Nose bumper for a sidewalk sweeper. Measure x from the tail, y from the middle, z from the ground. It fits under the deck at z 551. Two steel stays meet its ends at x 1,322, with M6 screws at y ±394, z 485 and 520. A plate below, top at z 234, has M6 screws at x 1,476, y ±80, through rubber pads squeezed to 4 mm. Two upright plate edges stand behind it at x 1,447, y ±135. A lidar, 95 × 70, looks forward through it from y 0, z 408, its front at x 1,490; it sees 120° across and 90° in height. A groove in the side panels, 22 high and 16 deep at z 408, should run on round the nose. Brush motors at y ±342 to 422 rise beneath it to z 327 when lifted, and to z 339 when a bump pushes them up. Stay behind x 1,550. People lean on it. 300 a year.

I make it a closed hollow rotomoulding in HDPE with 5 mm walls. The hollow section, 52 mm thick, is stiff without ribs, takes knocks and needs only a low-pressure mould.

Its nose reaches x 1,506 in a shallow bow with 95 mm corners, and two arms run back to the stays. Behind the middle there is little more than 1 mm to the upright edges, so a push soon reaches steel. Rivet nuts in 9.1 mm holes take the six screws.

The underside is at z 238 in the middle, where the pads hold it, and rises to 348 outboard. That clears the lifted motors by 21 mm, and by 9 mm when a bump pushes them up.

A tunnel, 128 × 78 mm at its narrowest, passes the lidar. The groove's floor is level with the lidar's front, so at most 16 mm of wall stands ahead of it. From its centre the edges lie beyond 60° sideways and 45° up and down. The tunnel widens both ways, to release from the mould.

The model, in CadQuery:

```python
"""Bumper."""

import math
import cadquery as cq

SIDES = (-1, 1)
WAIST_Z = 555
SHELL_WALL = 5
SHELL_R = 9  # edges of the rotomouldings
DRAFT, EDGE_R = 4, 7
BUMPER_X = 1320
BUMPER_END = BUMPER_X + 2
GROOVE_Z = 408
GROOVE_FLOOR = 22
GROOVE_DEEP = 16
BUMPER_NOSE, BUMPER_Y, BUMPER_BOW, BUMPER_CORNER, BUMPER_THICK = 1506, 420, 55, 95, 52
BUMPER_CHIN = [(125, 238, 30), (290, 348, 60), (460, 348)]  # y, z
DECK_T = 4
DECK_Z = WAIST_Z - DECK_T
RIVET_NUT_HOLE = 9.1
RANGER_WINDOW = (128, 78, 12)
BUMPER_SCREWS = [(BUMPER_Y - BUMPER_THICK / 2, z) for z in (485, 520)]  # y, z: from behind, into the ends
CHIN_SCREWS = [(1476, s * 80) for s in SIDES]


def outline(workplane, points, inset=0):
    """A polygon through (x, y) or (x, y, corner radius), drawn in by inset."""
    face = cq.Face.makeFromWires(cq.Wire.makePolygon([cq.Vector(p[0], p[1], 0) for p in points], close=True))
    for x, y, radius in (p for p in points if len(p) > 2):
        corner = min(face.Vertices(), key=lambda v: (v.Center() - cq.Vector(x, y, 0)).Length)
        face = face.fillet2D(radius, [corner])
    wire = face.outerWire()
    if inset:
        wire = wire.offset2D(-inset)[0]
    return workplane.add(wire.moved(workplane.plane.location)).toPending()


def both_halves(points):
    """Half an outline, completed by its mirror image."""
    return points + [(-p[0], *p[1:]) for p in points[::-1]]


def creases(body, wanted, least=12):
    """Those of the wanted edges at which two faces meet at an angle."""
    part = body.val()

    def is_crease(edge):
        middle = edge.positionAt(0.5)
        if not wanted(middle):
            return False
        faces = edge.ancestors(part, "Face").Faces()
        if len(faces) != 2:
            return False
        return math.degrees(faces[0].normalAt(middle).getAngle(faces[1].normalAt(middle))) > least

    return body.edges().filter(is_crease)


def pad(wide, high, radius):
    return [(i * wide / 2, j * high / 2, radius) for i, j in ((-1, -1), (1, -1), (1, 1), (-1, 1))]


def bumper_path(rear):
    """Round the outside of the bumper, from one end to the other."""
    bow_r = (BUMPER_Y**2 + BUMPER_BOW**2) / (2 * BUMPER_BOW)
    bow_x = BUMPER_NOSE - bow_r
    corner_y = BUMPER_Y - BUMPER_CORNER
    reach = math.sqrt((bow_r - BUMPER_CORNER) ** 2 - corner_y**2)
    k = bow_r / (bow_r - BUMPER_CORNER)
    side_x = bow_x + reach
    front_x, front_y = bow_x + k * reach, k * corner_y
    return (
        cq.Workplane("XY")
        .moveTo(rear, BUMPER_Y)
        .lineTo(side_x, BUMPER_Y)
        .tangentArcPoint((front_x, front_y), relative=False)
        .threePointArc((BUMPER_NOSE, 0), (front_x, -front_y))
        .tangentArcPoint((side_x, -BUMPER_Y), relative=False)
        .lineTo(rear, -BUMPER_Y)
        .wire()
    )


def bumper_body(inset):
    y, half = BUMPER_Y, GROOVE_FLOOR / 2
    groove = [(y, GROOVE_Z - half - GROOVE_DEEP, 10), (y - GROOVE_DEEP, GROOVE_Z - half, 4), (y - GROOVE_DEEP, GROOVE_Z + half, 4), (y, GROOVE_Z + half + GROOVE_DEEP, 10)]
    section = [(y - BUMPER_THICK, 200), (y, 200), *groove, (y, DECK_Z, 18), (y - BUMPER_THICK, DECK_Z, SHELL_R + 1)]
    rear = BUMPER_END + inset
    body = outline(cq.Workplane("YZ", origin=(rear, 0, 0)), section, inset).sweep(bumper_path(rear), transition="transformed")
    chin = outline(cq.Workplane("YZ", origin=(1200, 0, 0)), both_halves(BUMPER_CHIN + [(460, 600)]), inset).extrude(400)
    body = body.intersect(chin)
    body = creases(body, lambda p: p.x > rear + 1).fillet(SHELL_R + 1 - inset)
    body = body.faces("<X").edges().fillet(SHELL_R - 1 - inset)
    window = outline(
        cq.Workplane("YZ", origin=(BUMPER_NOSE - BUMPER_THICK / 2, 0, GROOVE_Z)), pad(*RANGER_WINDOW), -inset
    ).extrude(BUMPER_THICK, both=True, taper=-DRAFT)
    body = body.cut(window)
    tunnel = creases(body, lambda p: abs(p.z - GROOVE_Z) < RANGER_WINDOW[1] and abs(p.y) < 0.6 * RANGER_WINDOW[0])
    return tunnel.fillet(EDGE_R - inset)


end_holes = (
    cq.Workplane("YZ", origin=(BUMPER_END, 0, 0))
    .pushPoints([(s * y, z) for s in SIDES for y, z in BUMPER_SCREWS])
    .circle(RIVET_NUT_HOLE / 2)
    .extrude(10)
)
chin_holes = (
    cq.Workplane("XY", origin=(0, 0, BUMPER_CHIN[0][1]))
    .pushPoints(CHIN_SCREWS)
    .circle(RIVET_NUT_HOLE / 2)
    .extrude(10)
)

result = bumper_body(0).cut(bumper_body(SHELL_WALL)).cut(end_holes).cut(chin_holes)
```
